In the wheel drive of a cleaning robot, one double gear links the first reduction to the wheel's own gear. It turns freely on a fixed 3 mm steel pin, at about 300 rpm, and nobody will ever oil it.

Requirements:
- Driven by a 12-tooth pinion of module 0.6, profile shift +0.3, 18 mm away.
- Drives a 47-tooth gear of module 0.8, shift -0.3, 5 mm wide, 24 mm away.
- Reduction from the pinion to this gear: 4:1.
- Axial room on the pin: 9.6 mm. The driven gear begins 4.2 mm from the lower end of that room.
- Peak torque at the wheel 0.9 N m, which is 48 N at the teeth of the driven gear.
- Fine dust; 600,000 gears a year.

Centre distance and ratio settle the teeth: 48 of module 0.6 on the large wheel, and 13 of module 0.8 on the small one, since 0.8 x (13 + 47) / 2 = 24 mm.

The small teeth are the hard case. At 48 N over 5 mm of width, with a form factor of about 0.33, they see 36 MPa. The bore must also run for life on a bare steel pin. Sintered bronze answers both: it is strong enough, and its pores hold oil, so no bush is needed.

Both gears and the 3.1 mm bore lie along one pressing direction. The large teeth are 3.4 mm wide. The small ones are 5.8, which covers the 5 mm of the gear that they drive. Together they make 9.2 mm, which leaves 0.4 of end play. A ring-shaped recess 1.2 deep leaves a web of 2.2 mm in the large wheel.

The part in build123d (millimetres):

```python
"""Second gear."""

import math
from build123d import *

DRAFT = 0.6
SECOND_BIG, SECOND_SMALL = (0.6, 48, -0.3), (0.8, 13, 0.3)


def polar(r, angle, about=(0, 0)):
    return about[0] + r * math.cos(math.radians(angle)), about[1] + r * math.sin(math.radians(angle))


def discs(d, *spots):
    with BuildSketch() as s, Locations(*(spots or [(0, 0)])):
        Circle(d / 2)
    return s.sketch


def teeth(gear):
    """An involute spur gear of 20 degrees, with a tooth on +x."""
    module, count, shift = gear
    pitch, pressure = module * count / 2, math.radians(20)
    base, root, tip = pitch * math.cos(pressure), pitch + (shift - 1.25) * module, pitch + (shift + 0.9) * module
    involute = lambda r: math.sqrt((r / base) ** 2 - 1) - math.acos(base / r)
    thick = module * (math.pi / 2 + 2 * shift * math.tan(pressure) - 0.1)
    half = lambda r: math.degrees(thick / 2 / pitch + involute(pitch) - involute(max(r, base)))
    edges = []
    for k in range(count):
        at = 360 * k / count
        rise, fall = ([polar(r, at + way * half(r)) for r in (root, pitch, tip)] for way in (-1, 1))
        edges += [Edge.make_three_point_arc(*rise), Edge.make_line(rise[2], fall[2]), Edge.make_three_point_arc(*fall[::-1]), Edge.make_line(fall[0], polar(root, at + 360 / count - half(root)))]
    return Sketch([Face(Wire(edges))])


def prism(sketch, z0, z1, draft=DRAFT):
    """The sketch at z0, drawn out to z1 and narrowing by the draft."""
    solids = []
    for face in sketch.faces():
        solid = Solid.extrude(face.translate((0, 0, z0)), (0, 0, z1 - z0))
        if draft:
            solid = solid.draft([f for f in solid.faces() if abs(f.normal_at().Z) < 0.5], Plane((0, 0, z0), z_dir=(0, 0, z1 - z0)), draft)
        solids.append(solid)
    return solids[0] if len(solids) == 1 else Part(solids)


def pad(sketch, z0, z1, draft=DRAFT):
    add(prism(sketch, z0, z1, draft))


def pocket(sketch, z0, z1, draft=DRAFT):
    add(prism(sketch, z0, z1, draft), mode=Mode.SUBTRACT)


with BuildPart() as p:
    pad(teeth(SECOND_BIG), 0, 3.4, 0)
    pad(teeth(SECOND_SMALL), 3.4, 9.2, 0)
    pocket(discs(23) - discs(8), 0, 1.2)
    pocket(discs(3.1), 0, 9.2, 0)

result = p.part
```
